The fixed ring of a ball bearing that tilts in a spherical seat. Distances are from the ball centre plane.

- Seat: 79.995 mm sphere, from 7.5 mm behind to 10 mm in front. A grease groove 2 mm wide runs round it, 5 mm in front. Grease must pass to the balls, and the groove stay covered, at 5° tilt.
- The ring is fitted edge first through a 24 mm slot.
- Nine 12 mm balls on a 60 mm pitch circle, 0.025 mm total radial play.
- A seal each side rests 7.8 mm out. Its rim enters at 70.6 mm diameter and is then spread to 72 mm, within 1.5 mm of height.
- A 70 mm disc turns 10 to 10.5 mm out, each side.
- A 2 x 3 mm grooved pin, 5.5 mm behind, must stand 1.3 mm out.
- Loads: 3 kN running, 18.1 kN shock, 3.6 kN thrust.
- Yearly need: 100,000.

Rolling contact asks for hard steel, so this is 100Cr6: forged, turned, drilled while soft, hardened through and ground. The outside is an 80 mm sphere, a touch larger than its seat. At 21 mm wide the ring passes the slot with 1.5 mm a side, and at 5° it still covers the grease groove by 0.7 mm.

The 6.2 mm raceway leaves 4 mm of steel behind it and shoulders 2 mm high for thrust. A channel 0.4 mm deep lies opposite the seat's groove, so the two cross when tilted. From it a 1.5 mm hole slopes 13° and comes out 6.2 mm from the centre plane. A straight hole at 5 mm would cut the raceway's edge.

Each side has a 70.8 mm mouth, which passes the seal's rim and clears the disc by 0.4 mm. Behind it a 72 mm groove traps the spread rim. The pin's hole is 1.7 mm deep.

The part in OpenSCAD (millimetres):

```openscad
// Outer ring.

$fn = 96;
ring_fn = 180;  // for the large radii
eps = 0.5;

GROOVE_Z = 5;
SPHERE_D = 80;  // UC208
OUTER_W = 21;
RIM_CHAMFER = 0.4;
BALL_D = 12;
PITCH_D = 60;
RACE_R = 6.2;
RADIAL_PLAY = 0.025;  // the play is set by the choice of ball gauge; the seat takes 0.003 of it
OUTER_BORE = 68;
CHANNEL_R = 1.5;  // grease channel round the outer ring; it crosses the housing's groove at any tilt
CHANNEL_DEPTH = 0.4;
GREASE_Z = 6.2;  // hole from the channel, which comes out beside the raceway
GREASE_HOLE = 1.5;
GREASE_SLOPE = 13;
PIN_D = 2;
PIN_Z = -5.5;
PIN_DEEP = 1.7;
PIN_ANGLE = 6;  // the pin stands this far off the middle of a loading slot, to swing in clear of the slot's end
SEAL_MOUTH_D = 70.8;
SEAL_Z = 7.8;
SEAL_GROOVE_D = 72;
SEAL_GROOVE_W = 1.5;
RACE_SHIFT = RACE_R - BALL_D / 2 - RADIAL_PLAY / 4;
OUTER_RACE = PITCH_D / 2 - RACE_SHIFT;

module rim_chamfer() {
    corner = asin(OUTER_W / SPHERE_D);
    low = corner - RIM_CHAMFER / (SPHERE_D / 2) * 180 / PI;
    x1 = SPHERE_D / 2 * cos(corner) - RIM_CHAMFER;
    x2 = SPHERE_D / 2 * cos(low);
    polygon([
        [x1, OUTER_W / 2],
        [x2, SPHERE_D / 2 * sin(low)],
        [x2, OUTER_W / 2 + eps],
        [x1, OUTER_W / 2 + eps]
    ]);
}

module section() {
    difference() {
        intersection() {
            circle(d = SPHERE_D, $fn = ring_fn);
            translate([OUTER_BORE / 2, -OUTER_W / 2])
                square([SPHERE_D, OUTER_W]);
        }
        rim_chamfer();
        mirror([0, 1]) rim_chamfer();
        translate([OUTER_RACE, 0])
            circle(r = RACE_R);
        rotate(asin(2 * GROOVE_Z / SPHERE_D))
            translate([SPHERE_D / 2 + CHANNEL_R - CHANNEL_DEPTH, 0])
                circle(r = CHANNEL_R);
        for (side = [1, -1]) {  // recess and groove for each seal
            translate([0, side * (SEAL_Z + OUTER_W / 2)])
                square([SEAL_MOUTH_D, OUTER_W], center = true);
            translate([0, side * (SEAL_Z + SEAL_GROOVE_W / 2)])
                square([SEAL_GROOVE_D, SEAL_GROOVE_W], center = true);
        }
    }
}

module grease_way() {
    wall = (SPHERE_D - OUTER_BORE) / 2;
    translate([-OUTER_BORE / 2, 0, GREASE_Z])
        rotate([0, -90 - GREASE_SLOPE, 0])
            translate([0, 0, -wall])
                cylinder(d = GREASE_HOLE, h = 2 * wall + eps);
}

module pin_hole() {
    rotate([0, 0, -PIN_ANGLE])
        translate([0, sqrt(pow(SPHERE_D / 2, 2) - pow(PIN_Z, 2)), PIN_Z])
            rotate([-90, 0, 0])
                translate([0, 0, -PIN_DEEP])
                    cylinder(d = PIN_D, h = PIN_DEEP + eps);
}

difference() {
    rotate_extrude($fn = ring_fn) section();
    grease_way();
    pin_hole();
}
```
